Grease pumped into a slider must stay spread as a film on its screw and on the rail's ball races. This piece rides at each end of the slider and does the spreading.

Heights are from the rail's base:
- Space: 7.5 mm between a flat cap and a steel plate, held open by two 6 mm sleeves at ±16 mm, 24.5 mm high.
- Screw: 15 mm, axis 24 mm high, up to 2,500 rpm.
- A garter spring, 1.4 mm coil, is available to press on the screw with about 3 N in all.
- Races: 2.0 mm radius, centres ±23.5 mm, 17 mm high, passing at 500 mm/s.
- Rail: walls at ±24 mm, floor at 8.2 mm, joined by coves of 8 mm radius.
- Drag must stay very low.
- 60,000 a year.

Light contact with little drag suits HDPE, soft and slippery, moulded in one piece.

The plate must follow the screw and not the sleeves. It is 7.3 mm thick in the 7.5 mm space, and its sleeve holes are 6.5 mm, so it floats.

Twelve fingers surround the screw, with a 15 mm bore at their tips. A groove behind them takes the garter spring, which is to keep them on the screw as they wear. They ride on the lands and do not reach into the ball groove.

With a straight bore, the fingers would be too stiff for the spring. Each would be 1.5 mm thick at its root, and its share of 0.25 N, 3.8 mm above the floor, would bend it by only about 0.01 mm, less than a moulded bore varies. So the bore is opened to 17.1 mm over the first 3 mm from the cap side. That leaves 0.5 mm at the root, and the spring moves each finger by about 0.09 mm. The 4.3 mm of finger that rides on the screw bridges the ball groove, which is 3.5 mm wide along the axis.

At each side a lug enters the race. Its radius is 2.04 mm at the cap-side edge, so it presses by a few hundredths. A slot 1.2 mm wide behind the lug lets it give.

Pockets 5.3 mm deep leave a 2 mm floor. With pockets at the sides alone, a solid bar 4.6 mm high would remain below the spring's groove and one 4 mm high above it, and there the plate would sink and warp. So each bar has two pockets of the same depth, with a rib between them: below, 3.8 mm wide and from 10.5 to 12.9 mm high; above, 3.5 mm wide and from 35.1 to 37 mm high. Their sides toward the groove slope with it, which leaves walls of about 1.5 mm. The lugs and the corners above the sleeve holes stay solid, about 4 mm thick, and the mould must allow for their sink.

The part in build123d (millimetres):

```python
"""Lubricating plate. x runs across the rail, y is the height from its base, and z runs from the cap side (z = 0) to the steel plate."""

import math
from build123d import *

AXIS_Z = 24
DRAFT = 1
RACE_X = 23.5
RACE_Z = 17
SCREW_D = 15
BELLY_X = 10
STACK_X = 16
STACK_Z = 24.5
LUBE_T = 7.3
LUBE_W = 44
TOWER_W, TOWER_Z, SHOULDER_Z, STACK_R = 23, 38.5, 30.3, 1.2
STACK_BELLY_Z, STACK_BILGE_Z = 8.9, 13.1
LUBE_LUG_R = 2.04
LUBE_BORE, LUBE_FINGERS, FINGER_SLOT, FINGER_ROOT, LUBE_FLOOR = SCREW_D, 12, 1.6, 10, 2  # the plate floats on its sleeves, and its fingers ride on the screw
FINGER_TIP_D, FINGER_TIP_L, FINGER_BACK_D, GARTER_ROOM_D = 17, 2.2, 18, 20.8  # the groove round the fingers, stepped for the spring
HINGE_BORE, HINGE_END = 17.1, 3  # the wider bore at the cap side thins the fingers' roots to 0.5, so that the spring can bend them
LEAF_SLOT_X, LEAF_SLOT_W, LEAF_ROOT_Z = 19.9, 1.2, 21  # a slot behind each lug lets it spring
SLEEVE_HOLE = 6.5
SIDES = (1, -1)


def both_sides(half):
    return [*half, *[(-x, z) for x, z in reversed(half)]]


def turned(profile):
    """A solid of revolution about Z through the points (radius, z)."""
    with BuildPart() as solid:
        with BuildSketch(Plane.XZ):
            Polygon(*profile, align=None)
        revolve(axis=Axis.Z)
    return solid.part


def stack_corners(width):
    return both_sides([(BELLY_X, STACK_BELLY_Z), (width / 2, STACK_BILGE_Z), (width / 2, SHOULDER_Z), (TOWER_W / 2, SHOULDER_Z), (TOWER_W / 2, TOWER_Z)])


def stack_outline(width):
    """The plate's stepped outline."""
    with BuildSketch() as outline:
        Polygon(*stack_corners(width), align=None)
        fillet(outline.vertices(), STACK_R)
    return outline.sketch


LUBE_POCKETS = [[(6, 10.5), (9.6, 10.5), (17.8, 13.3), (17.8, 19.6), (11.3, 19.6), (9.4, 16.2), (6, 13.4)], [(5.2, 36.8), (9.7, 31.8), (9.7, 36.8)],
                [(0.7, 10.5), (4.5, 10.5), (4.5, 12.9), (0.7, 12)], [(0.7, 35.9), (4.2, 35.1), (4.2, 37), (0.7, 37)]]  # these two lie below and above the spring's groove
POCKET_R = 0.5


def pocket(points, side, face, depth):
    with BuildPart() as core:
        with BuildSketch(Plane.XY.offset(face)) as outline:
            Polygon(*[(side * x, y) for x, y in points][::side], align=None)
            fillet(outline.vertices(), POCKET_R)
        extrude(amount=-depth, taper=DRAFT)
    return core.part


def core_pin(d, start, end):
    """A drafted hole along Z, of diameter d at start."""
    return turned([(0, start), (d / 2, start), (d / 2 + abs(end - start) * math.tan(math.radians(0.6 * DRAFT)), end), (0, end)])


def lube_bore():
    """Narrowest at the fingers' tips, and opened at the cap side to thin their roots."""
    lean, tip, hinge = math.tan(math.radians(0.6 * DRAFT)), LUBE_BORE / 2, HINGE_BORE / 2
    return turned([(0, LUBE_T), (tip, LUBE_T), (tip + lean * (LUBE_T - HINGE_END), HINGE_END), (hinge, HINGE_END), (hinge + lean * HINGE_END, 0), (0, 0)])


def garter_groove():
    lean, step = math.tan(math.radians(DRAFT)), LUBE_T - FINGER_TIP_L
    tip, back, room = FINGER_TIP_D / 2, FINGER_BACK_D / 2, GARTER_ROOM_D / 2
    return turned([
        (tip, LUBE_T), (tip + lean * FINGER_TIP_L, step), (back, step), (back + lean * (step - LUBE_FLOOR), LUBE_FLOOR),
        (room - lean * (LUBE_T - LUBE_FLOOR), LUBE_FLOOR), (room, LUBE_T)])


outline = stack_outline(LUBE_W)
bore, groove, sleeve_hole = lube_bore(), garter_groove(), core_pin(SLEEVE_HOLE, 0, LUBE_T)
with BuildPart() as plate:
    extrude(outline, amount=LUBE_T, taper=DRAFT)
    with BuildSketch(), Locations((0, RACE_Z)):
        SlotCenterToCenter(2 * RACE_X, 2 * LUBE_LUG_R)
    extrude(amount=LUBE_T, taper=DRAFT)
    with Locations((0, AXIS_Z)):
        add([bore, groove], mode=Mode.SUBTRACT)
    with BuildSketch(Plane.XY.offset(LUBE_T)):
        with Locations((0, AXIS_Z)), PolarLocations(LUBE_BORE / 2, LUBE_FINGERS):
            SlotOverall(2 * FINGER_ROOT - LUBE_BORE, FINGER_SLOT)
        with Locations(*[(s * LEAF_SLOT_X, STACK_BILGE_Z) for s in SIDES]):
            SlotOverall(2 * (LEAF_ROOT_Z - STACK_BILGE_Z), LEAF_SLOT_W, rotation=90)
    extrude(amount=-LUBE_T, taper=DRAFT, mode=Mode.SUBTRACT)
    for s in SIDES:
        with Locations((s * STACK_X, STACK_Z)):
            add(sleeve_hole, mode=Mode.SUBTRACT)
        for points in LUBE_POCKETS:
            add(pocket(points, s, LUBE_T, LUBE_T - LUBE_FLOOR), mode=Mode.SUBTRACT)

result = plate.part
```
